Between a manifold and its seat on the bowl of a spin rinse dryer, two flat faces of 36 × 190 mm, this part keeps in rinse water and nitrogen, which is normally at 80 °C and can reach 110 °C before a cut-out acts. From the middle of the joint, eight outlets lie on the long centre line every 18 mm from −63 to +63 mm, some with nozzles 12.7 mm over the corners that are pushed through at assembly, and eight M4 screws stand 13 mm either side at ±28 and ±84 mm, tightened to only 0.6 N m because some manifolds are plastic. The gas manifold also has an 8 mm drilling that opens in its face at +77 mm, opposite solid metal, and must be shut there against 2.4 bar at most; the yearly need is 600.

The joint has little clamping force, so the gasket must be soft. I cut it from 1.5 mm silicone sheet of 40 Shore A, which also stands 110 °C. Each screw gives about 0.6 / (0.2 × 0.004) = 750 N; eight of them on 5,650 mm² make 1.1 MPa. I expect that to squeeze the sheet by a sixth, to 1.25 mm, which is to be tested.

The outline matches the faces. Outlet holes of 13 mm let the nozzles through and leave 5 mm of rubber between neighbours. The screw holes are 4.5 mm, with at least 4.2 mm of rubber to the nearest outlet.

At +77 mm the sheet stays whole and acts as the plug of the gas drilling. At 2.4 bar the gas pushes on that 8 mm mouth with 50 × 0.24 = 12 N, and the solid metal behind backs the rubber up. One pattern therefore serves water and gas manifolds.

CAD program (build123d, mm):

```python
"""Manifold gasket. 40 Shore A; 0.6 N m on the screws squeezes it by a sixth."""

from build123d import *

PAD_W = 36
PAD_L = 190
GASKET_T = 1.5
JETS = [(0, -63 + 18 * i) for i in range(8)]
PAD_JET_D = 13
MANIFOLD_SCREWS = [(x, y) for x in (-13, 13) for y in (-84, -28, 28, 84)]
UP = (0, 0, 1)
LOW = (Align.CENTER, Align.CENTER, Align.MIN)
CLEAR = {3: 3.4, 4: 4.5, 5: 5.5, 6: 6.6, 8: 9}


def boss(points, way, d, length, mode=Mode.ADD):
    with Locations(*[Plane(p, z_dir=way).location for p in points]):
        Cylinder(d / 2, length, align=LOW, mode=mode)


def drill(points, way, d, depth):
    boss(points, way, d, depth, Mode.SUBTRACT)


with BuildPart() as gasket:
    Box(PAD_W, PAD_L, GASKET_T, align=LOW)
    drill(JETS, UP, PAD_JET_D, GASKET_T)
    drill(MANIFOLD_SCREWS, UP, CLEAR[4], GASKET_T)

result = gasket.part
```
